- Job: keep the screwed stem of a small gas tap from being wound or blown out, and stop it at full opening.
- Datum: the end face of the tap's neck, on which the nut tightens.
- Neck: M11 × 1 male, threaded for 5.6 mm, starting 0.7 mm below the datum. A shoulder lies 9.5 mm below it.
- Stem: 5 mm shank that turns and slides through the nut. Below the shank a 60° cone widens to 7.44 mm. At full opening the cone's 7 mm diameter must stand level with the datum.
- The handle comes down to 9.5 mm above the datum.
- Load: 1.2 kN from the stem when it is opened hard at 2 N m. An O-ring below holds the gas.
- Fitted with a spanner at 3.5 N m; 50,000 needed yearly.

This nut is a stop rather than a seal, so it needs a strong cap and no packing space. I turn it from 14 mm C360 brass hexagon bar and tumble it. The flats leave 1.5 mm of wall outside the M11 thread.

It is 8.5 mm long: 6.5 mm of depth over the neck and a 2 mm cap. The thread ends in a 1.5 mm wide relief of 11.2 mm diameter, so the cap seats on the neck's end and not on a thread run-out.

Under the cap a 60° cone narrows from 7 to 5.5 mm. It matches the stem's cone, so the stop bears on a surface: 1,200 N on π/4 × (7² − 5.5²) = 14.7 mm² is about 82 MPa. The 5.5 mm hole leaves 0.25 mm round the shank.

The trade-off is that a hard opening drags the nut in its loosening direction. The tightening torque has to hold it, which needs a test.

CAD program (CadQuery, mm):

```python
"""Packing nut, cap up. Z = 0 is its open end; the datum, the neck's end face, lies at Z = NUT_DEPTH (6.5 mm)."""

from math import cos, radians, tan
import cadquery as cq

EDGE, DEBURR = 0.3, 0.2  # broken edges, outside and at holes
RELIEF_W = 1.5  # the threads of neck and nut end in a relief rather than run out
NECK_D = 11
LEAD_IN_ANGLE = 60
NUT_AF, NUT_L, NUT_HOLE = 14, 8.5, 5.5
NUT_CAP, NUT_RELIEF_D, BACK_SEAT_D = 2, 11.2, 7  # the open stem stops in a cone under the cap


def rise(d0, d1, angle=90):
    """Length of a cone of that included angle between two diameters."""
    return abs(d1 - d0) / 2 / tan(radians(angle / 2))


NUT_D = NUT_AF / cos(radians(30))
TURN_D = NUT_D + 1  # the turned cones run out past the corners of the hexagon
NUT_DEPTH, NUT_FACE_D = NUT_L - NUT_CAP, NUT_AF - EDGE
NUT_FOOT = [(NUT_FACE_D, 0), (TURN_D, rise(NUT_FACE_D, TURN_D, 120))]
NUT_HEAD = [(TURN_D, NUT_L - rise(NUT_FACE_D, TURN_D)), (NUT_FACE_D, NUT_L)]
NUT_BORE = [(NECK_D + 2 * EDGE, 0), (NECK_D, EDGE), (NECK_D, NUT_DEPTH - RELIEF_W),
            (NUT_RELIEF_D, NUT_DEPTH - RELIEF_W), (NUT_RELIEF_D, NUT_DEPTH)]
BACK_SEAT = [(BACK_SEAT_D, NUT_DEPTH), (NUT_HOLE, NUT_DEPTH + rise(NUT_HOLE, BACK_SEAT_D, LEAD_IN_ANGLE))]


def half(outline):
    """The half section of a turned outline, closed along the axis."""
    points = [(0, outline[0][1]), *[(d / 2, z) for d, z in outline], (0, outline[-1][1])]
    return cq.Workplane("XZ").polyline(points).close()


nut = (
    cq.Workplane("XY")
    .polygon(6, NUT_D)
    .extrude(NUT_L)
    .intersect(half(NUT_FOOT + NUT_HEAD).revolve(360, (0, 0), (0, 1)))
    .cut(half(NUT_BORE + BACK_SEAT).revolve(360, (0, 0), (0, 1)))
    .faces(">Z")
    .workplane(origin=(0, 0, NUT_L))
    .cskHole(NUT_HOLE, NUT_HOLE + 2 * DEBURR, 90)
)

result = nut
```
